Inner half of the right thigh cover on a seated robot; two a year. It meets the outer half on the leg's upright middle plane.

Datum: the hip point and the thigh's axis, running forward to the knee.

- A 25.4 mm steel tube runs along the axis.
- Cross bars on the tube, 130 and 215 mm from the hip, back the seam above and below. They take 3.5 mm thread-forming screws, 8 mm inward from the seam.
- Hip: the pelvis cover's curved face meets the thigh, seen from the side, 28 mm forward at 60 mm above the axis, 45 mm at the axis and 53 mm at 60 mm below.
- Knee: a separate cover begins on a plane that crosses the axis at 292 mm and slants 45°, its upper end forward.
- The outer half's seam edges are 144 mm apart at 110 mm from the hip and 136 at 200.
- The leg is fixed. Indoors, light knocks.

The half shell is smooth, open along its seam and over 300 mm long. Vacuum forming in ABS suits that at two a year, with a 3 mm wall and sides that lean in 3.5° from the seam to leave the tool.

Its section is half an oval that matches the outer half at the seam. It stands 66 mm out at 110 mm from the hip and tapers to 58 mm at 280 mm, so the tube and its cross bars fit inside.

Both ends are routed after forming. The hip edge is a curve that follows the pelvis cover, and the knee edge is a straight 45° cut. Routing them later keeps the forming tool a plain tapered shape.

Four 4 mm holes, two above and two below, are drilled in a jig square to the skin, over the cross bars. The seam edges are held back 0.3 mm for trimming scatter and paint.

The part in build123d (millimetres):

```python
"""Thigh inner right."""

import functools
import math
from bisect import bisect
from itertools import accumulate
from build123d import *

AFT = (1, 0, 0)
THIGH_SCREWS = (130, 215)
SHIN_SCREWS = (312, 104)
SKIN = 3
SKIRT = 16
DRAFT = 3.5
SEAM_GAP = 0.3
THIGH_ROWS = [(-105, 58, 55), (-45, 70, 67), (20, 74, 69), (110, 72, 66), (200, 68, 63), (280, 61, 58), (385, 44, 45)]
KNEE_CUT = (292, 45)  # where the knee cover begins, and its slant
HIP_EDGE = {"outer": [(5, 80), (-1, 67), (-29, 56), (-51, 44), (-63, 23), (-63, 0), (-43, -31), (-21, -46), (9, -59), (35, -70), (44, -80)],
            "inner": [(5, 80), (15, 71), (28, 60), (37, 36), (45, 0), (51, -36), (53, -60), (44, -80)]}
HANGING = (Align.CENTER, Align.CENTER, Align.MAX)


def sin(degrees):
    return math.sin(math.radians(degrees))


def cos(degrees):
    return math.cos(math.radians(degrees))


def tan(degrees):
    return math.tan(math.radians(degrees))


def facing(point, out):
    return Plane(point, z_dir=out).location


def block(x0, x1, y0, y1, z0, z1, mode=Mode.ADD):
    with Locations(((x0 + x1) / 2, (y0 + y1) / 2, (z0 + z1) / 2)):
        Box(abs(x1 - x0), abs(y1 - y0), abs(z1 - z0), mode=mode)


def bore(points, out, d, depth, lead=0.0):
    with Locations(*(facing(p, out) for p in points)):
        Cylinder(d / 2, depth, align=HANGING, mode=Mode.SUBTRACT)
        if lead:
            Cone(d / 2, d / 2 + lead, lead, align=HANGING, mode=Mode.SUBTRACT)


def arch(power, count=12):
    """Half a superellipse from (1, 0) over (0, 1) to (-1, 0) at even steps; 2 is an ellipse, 3 is full."""
    fine = [(math.copysign(abs(cos(t)) ** (2 / power), cos(t)), abs(sin(t)) ** (2 / power)) for t in (k * 0.45 for k in range(401))]
    run = [0, *accumulate(math.dist(a, b) for a, b in zip(fine, fine[1:]))]
    spots = [(bisect(run, s := run[-1] * k / count) - 1, s) for k in range(1, count)]
    between = lambda i, t: tuple(a + (b - a) * t for a, b in zip(fine[i], fine[i + 1]))
    return [(1, 0), *(between(i, (s - run[i]) / (run[i + 1] - run[i])) for i, s in spots), (-1, 0)]


def even(rows, count):
    """Rows at even steps, on curves that pass through the given ones and never overshoot them."""
    steps = [math.hypot(b[0] - a[0], max(abs(v - u) for u, v in zip(a[1:5], b[1:5]))) for a, b in zip(rows, rows[1:])]
    rates = [[(v - u) / h for u, v in zip(a, b)] for a, b, h in zip(rows, rows[1:], steps)]
    slopes = [rates[0], *([2 * p * q / (p + q) if p * q > 0 else 0 for p, q in zip(a, b)] for a, b in zip(rates, rates[1:])), rates[-1]]
    out = []
    for i in range(count):
        s, k = i * sum(steps) / (count - 1), 0
        while k < len(steps) - 1 and s > steps[k]:
            s, k = s - steps[k], k + 1
        t, h = s / steps[k], steps[k]
        out.append([(1 + 2 * t) * (1 - t) ** 2 * a + t * (1 - t) ** 2 * h * p + t * t * (3 - 2 * t) * b + t * t * (t - 1) * h * q
                    for a, b, p, q in zip(rows[k], rows[k + 1], slopes[k], slopes[k + 1])])
    return out


def dish(rings, wall=0.0, at=Plane.XY):
    """One side of a formed shell: rings (x, [(y, z), ...]) arch over the seam at z = 0. With a wall it is the room inside,
    which runs on below the seam and is the shape of the forming tool."""
    grid = [[Vector(x, y, z) for y, z in points] for x, points in rings]
    sections = []
    for k, ring in enumerate(grid):
        inward = math.copysign(tan(DRAFT), ring[-1].Y - ring[0].Y)
        ways = [Vector(0, inward, 1).normalized(), Vector(0, inward, -1).normalized()]
        steps = [0, *accumulate((b - a).length for a, b in zip(grid[len(grid) // 2], grid[len(grid) // 2][1:]))]
        stretch = sum((b - a).length for a, b in zip(ring, ring[1:])) / steps[-1]
        curve = lambda points: Edge.make_spline(points, [w * stretch for w in ways], parameters=steps, scale=False)
        if wall:
            outer, points = curve(ring), []
            for i, p in enumerate(ring):
                along = (grid[min(k + 1, len(grid) - 1)][i] - grid[max(k - 1, 0)][i])
                across = outer.tangent_at(p).cross(Vector(1, 0, 0)) * math.copysign(1, inward)
                points.append(p + across * wall * math.hypot(1, along.dot(across) / along.X))
            feet = [p + w * ((-SKIRT - p.Z) / w.Z) for p, w in zip((points[0], points[-1]), ways)]
            edges = [curve(points), *Wire.make_polygon([points[-1], feet[1], feet[0], points[0]], close=False).edges()]
        else:
            edges = [curve(ring), Edge.make_line(ring[-1], ring[0])]
        sections.append(at * Wire(edges))
    return Solid.make_loft(sections)


def arches(rows, power, count=9):
    """Rings for a dish from rows (x, half width, height), leaning in from the seam by the draft."""
    return [(x, [(u * (half - high * v * tan(DRAFT)), high * v) for u, v in arch(power)]) for x, half, high in even(rows, count)]


def surface(solid, inside, out):
    """Where a ray from inside leaves the solid, and the normal there."""
    point, normal = max(solid.find_intersection_points(Axis(inside, out)), key=lambda hit: hit[0].dot(Vector(out)))
    return point, normal if normal.dot(Vector(out)) > 0 else -normal


def screw_holes(seats, d, depth):
    """Holes square to a curved skin, from just outside it."""
    for point, normal in seats:
        bore([point + normal], normal, d, depth + 1)


WAY = {"front": -1, "back": 1}


@functools.cache
def thigh_form(half, wall=0.0):
    return dish(arches(THIGH_ROWS, 2.1, 11), wall, Plane((0, 0, 0), x_dir=AFT, z_dir=(0, WAY[half], 0)))


@functools.cache
def leg_seats(form, half):
    spots = [(x, s) for x in (THIGH_SCREWS if form is thigh_form else SHIN_SCREWS) for s in (-1, 1)]
    return [surface(form(half), (x, WAY[half] * 8, 0), (0, 0, s)) for x, s in spots]


def thigh_outline(edge):
    """What is kept of a thigh half, seen from the side: from its edge on the pelvis to the knee cover."""
    at, slant = KNEE_CUT
    with BuildSketch(Plane.XZ) as outline:
        with BuildLine():
            Spline(*HIP_EDGE[edge])
            Polyline(HIP_EDGE[edge][-1], (at - 80 * tan(slant), -80), (at + 80 * tan(slant), 80), HIP_EDGE[edge][0])
        make_face()
    return outline.sketch


half = "back"
edge = "inner"

with BuildPart() as shell:
    add(thigh_form(half))
    block(-100, 400, WAY[half] * SEAM_GAP, WAY[half] * 100, -100, 100, Mode.INTERSECT)
    add(thigh_form(half, SKIN), mode=Mode.SUBTRACT)
    extrude(thigh_outline(edge), 100, both=True, mode=Mode.INTERSECT)
    screw_holes(leg_seats(thigh_form, half), 4, 5)

result = shell.part
```
